This turning housing joins tyre, magnets and outer bearing of a robot's in-wheel motor, which runs on mopped floors. On the wheel's axis, counted outward from the tyre's middle, a magnet ring of 116 mm outside diameter lies from −9 to 13 mm, only 0.5 mm clear of the stator; the windings end at 16.5; and a 6002 bearing (32 x 9 mm) lies from 13.5 to 22.5, on an axle that ends there. A cover closes the inner side at −18 with a 116 mm spigot, a 140 mm flange and six M4 screws on a 131 mm circle, the tyre sits on a 124 mm seat, there is room outward to 45 mm at the hub but only to 25 mm at the rim, where the robot's skirt reaches in, and the wheel takes 700 N, 350 N sideways and 15 N m; 4,000 a year.

With a magnet gap of 0.5 mm, magnets, bearing and cover must share one axis. So flange face, magnet seat and bearing seat are turned in a single chucking. Apart from the tapped holes, the rest stays as die-cast in A380, which 4,000 a year justify.

It is a cup with a 4 mm rim. The rim tapers from 124 to 122.8 mm outside, so that it leaves the die. A ledge at 13 mm stops the magnets at the right depth. The 3.5 mm end wall begins at 18 mm, 1.5 mm clear of the windings.

The bearing's outer ring is pressed 0.02 mm tight into a 40 mm hub. Behind it a 1.5 mm recess keeps the still inner ring and the axle from rubbing. The hub is closed outward by 4 mm of metal, so mop water has no way in on that side. The flange is 6.5 mm thick, enough thread for the M4 screws.

The model, in build123d:

```python
"""Rotor shell."""

from build123d import *

RIM_D, RIM_BORE, RIM_END, RIM_WALL, RIM_MOUTH = 124, 116, 21.5, 3.5, -18
FLANGE_D = 140
FLANGE_T = 6.5
COVER_PCD = 131
COVER_SCREWS = 6
OUTER_BEARING, OUTER_BEARING_Z = (15, 32, 9), 13.5  # 6002
HUB_D = 40
HUB_END = 28
RELIEF = 1.5
STACK_Z = -9
STACK_L = 22


def half_section(points):
    """Half the section of a turned piece, from radii and heights."""
    with BuildSketch(Plane.XZ) as section:
        Polygon(*points, align=None)
    return section.sketch


PRESS = 0.02
LEAD_IN = 0.5
RIM_FLANGE = RIM_MOUTH + FLANGE_T
RIM_END_D = RIM_D - 1.2
STACK_END = STACK_Z + STACK_L


def rotor_shell_profile(stock=0):
    """With stock: as cast, with draft on the faces that are turned."""
    bore, seat, floor, draft = RIM_BORE / 2 - stock, (OUTER_BEARING[1] - PRESS) / 2 - stock, OUTER_BEARING_Z + OUTER_BEARING[2], 1.4 * stock
    lead, wall = LEAD_IN * (not stock) + 0.01 * bool(stock), RIM_END - RIM_WALL
    return [(bore + lead, RIM_MOUTH - stock), (FLANGE_D / 2, RIM_MOUTH - stock), (FLANGE_D / 2 - 0.2, RIM_FLANGE), (RIM_D / 2, RIM_FLANGE), (RIM_END_D / 2, RIM_END - 1), (RIM_END_D / 2 - 1, RIM_END),
            (HUB_D / 2 + 1, RIM_END), (HUB_D / 2, HUB_END - 1), (HUB_D / 2 - 1, HUB_END), (0, HUB_END), (0, floor + RELIEF), (13.3, floor + RELIEF), (13.5, floor - stock),
            (seat - draft / 2, floor - stock), *([(seat, OUTER_BEARING_Z + lead)] if not stock else []), (seat + lead, OUTER_BEARING_Z), (HUB_D / 2, OUTER_BEARING_Z), (HUB_D / 2 + 0.5, wall),
            (RIM_BORE / 2 - 3.5, wall), (RIM_BORE / 2 - 3, STACK_END - stock), (bore - draft, STACK_END - stock), *([(bore, RIM_MOUTH + lead)] if not stock else [])]


with BuildPart() as shell:
    revolve(half_section(rotor_shell_profile()))
    with PolarLocations(COVER_PCD / 2, COVER_SCREWS):
        Hole(2)

result = shell.part
```
